- The scale on the handwheel of a dividing head. One turn of the wheel moves the work by 4 degrees, and each line should stand for 2 minutes of arc.
- It sits on the wheel's hub, 59.9 mm across, and turns with it. The user first turns it on the hub to set zero, then locks it with an M6 set screw 12 mm long, which must not stand out.
- Room along the hub: 30 mm, between the wheel's rim and a fixed vernier ring.
- Vernier ring: 90 mm across, with lines that run to the edge facing the collar.
- It carries no load except the screw's. Hands, chips and coolant touch it.
- We build 600 heads a year, with one collar each.

Four degrees are 240 minutes, so lines worth 2 minutes make 120 lines, 3 degrees apart. With the vernier's 90 mm diameter they stand 2.36 mm apart, easy to tell by eye, and both scales lie flush. Every fifth line is longer and marks 10 minutes. The lines are vees 0.15 mm wide.

The scale has to lie right beside the vernier, yet the collar rests against the wheel's rim. It therefore fills the 30 mm between them except for 0.3 mm of running gap.

The 60 mm bore has 0.1 mm of play on the hub, so the collar turns by hand once the screw is slack. The wall is 15 mm thick, and the 12 mm set screw ends 3 mm below the surface, where it cannot catch a finger.

Free-cutting steel turns and engraves cleanly, and no load asks for more. Satin chrome resists coolant without glare.

CAD program (CadQuery, mm):

```python
"""Graduated collar."""

from math import radians, tan
import cadquery as cq

EDGE = 0.5
TICK_W, TICK_VEE, TICK_SHORT, TICK_LONG = 0.15, 60, 3, 4.5
TICK_DEEP = TICK_W / 2 / tan(radians(TICK_VEE / 2))

DIAL_X = 178
RIM_X = 208
DIAL_D = 90
HUB_D = 60
DIAL_W = RIM_X - DIAL_X - 0.3
DIAL_EDGE = 0.3


def engrave(body, d, top):
    for k in range(5):  # 2 minutes each
        length = TICK_SHORT if k else TICK_LONG
        tick = (
            cq.Workplane("XY")
            .polyline([(-TICK_DEEP, 0), (TICK_DEEP, -TICK_W), (TICK_DEEP, TICK_W)])
            .close()
            .extrude(-length)
            .val()
        )
        ticks = (
            cq.Workplane("XY", origin=(0, 0, top))
            .polarArray(d / 2, 3 * k, 360, 24)
            .eachpoint(lambda loc: tick.moved(loc), True)
        )
        body = body.cut(ticks)
    return body


# The ring's half section (r, z), edges broken
part = (
    cq.Workplane("XZ")
    .polyline([
        (DIAL_D / 2 - DIAL_EDGE, 0),
        (DIAL_D / 2, DIAL_EDGE),
        (DIAL_D / 2, DIAL_W - DIAL_EDGE),
        (DIAL_D / 2 - DIAL_EDGE, DIAL_W),
        (HUB_D / 2 + EDGE, DIAL_W),
        (HUB_D / 2, DIAL_W - EDGE),
        (HUB_D / 2, EDGE),
        (HUB_D / 2 + EDGE, 0),
    ])
    .close()
    .revolve(360, (0, 0, 0), (0, 1, 0))
)
part = engrave(part, DIAL_D, DIAL_W)

lock = cq.Workplane("YZ", origin=(0, 0, DIAL_W / 2)).circle(6 / 2).extrude(DIAL_D)

result = part.cut(lock)
```
